- Four of these wedges under a gate valve's disc turn the last travel of its carriage into a lift of 1.5 mm, which presses the seal.
- Datum: the axis of the wedge's roller with the gate shut; heights run toward the disc, and x along the carriage's travel.
- Roller: Ø8 × 5 mm, hardened. Relative to the wedge it stands at x = +14.3 with the disc lowered, and can overrun to −1.2.
- A guide slot elsewhere on the disc slopes at 6°; the wedge must match it.
- Disc, 304L: a slot 5.1 mm wide and 1 mm deep, from x = −7.5 to +19.5, with its floor at height 7.
- Below height 4 the wedge dips into a window of the carriage, 11 mm wide, from x = −23 to +7. The wedge shifts by −14.3 as the gate opens.
- Load: seal 1,900 N plus air 1,940 N, over four wedges: 960 N each.
- High vacuum, greased roller, bake at 120 °C.
- 160 a year.

A roller of 4 mm radius presses 960 N onto a face 5 mm wide. The contact pressure is √(960 / 5 × 110,000 / (π × 4)) = 1,300 MPa, which would dent soft stainless steel. The wedge is therefore 17-4PH, tacked to the disc and then hardened with it at 480 °C.

- **Slope 6°.** It matches the guide slot and gives 14.3 × tan 6° = 1.5 mm of lift. Wire erosion cuts it from flat stock.
- **Height of the face.** It passes 4 / cos 6° = 4.02 mm above the roller's axis, so the roller just touches it with the gate shut.
- **Length 22 mm, from −5 to +17.** The line of contact runs from −1.6 to +13.9, so at least 3 mm of face remain at each end.
- **Width 5 mm.** The whole roller bears, and the wedge drops into the disc's slot, which locates it for the tacks.

The ends are 3.5 and 1.2 mm thick.

The model, in build123d:

```python
"""Gate ramp. With the gate shut, its roller lies on the y axis."""

import math
from build123d import *

def cos(angle):
    return math.cos(math.radians(angle))


def tan(angle):
    return math.tan(math.radians(angle))


GATE_ROOM = 13
GATE_DISC_T = 7
GATE_RAMP = 6
ROLLER_D = 8
ROLLER_W = 5
RAMP_ENDS = (-5, 17)
CAM_TOP = GATE_ROOM - GATE_DISC_T + 1


def sketch_plane(axis, level):
    """The sketch's coordinates are (y, z) along "x", (x, z) along "y" and (x, y) along "z"; axis may be a plane."""
    if isinstance(axis, Plane):
        return axis.offset(level), axis.z_dir
    return {"x": (Plane.YZ.offset(level), (1, 0, 0)), "y": (Plane.XZ.offset(-level), (0, 1, 0)), "z": (Plane.XY.offset(level), (0, 0, 1))}[axis]


def slab(outline, start, end, axis="z", mode=Mode.ADD, r=0):
    plane, way = sketch_plane(axis, start)
    with BuildSketch(plane) as sketch:
        Polygon(*outline, align=None)
        if r:
            fillet(sketch.vertices(), r)
    extrude(sketch.sketch, amount=end - start, dir=way, mode=mode)


with BuildPart() as piece:
    slope = [(x, ROLLER_D / 2 / cos(GATE_RAMP) + x * tan(GATE_RAMP)) for x in RAMP_ENDS]
    slab(slope + [(x, CAM_TOP) for x in reversed(RAMP_ENDS)], -ROLLER_W / 2, ROLLER_W / 2, "y")

result = piece.part
```
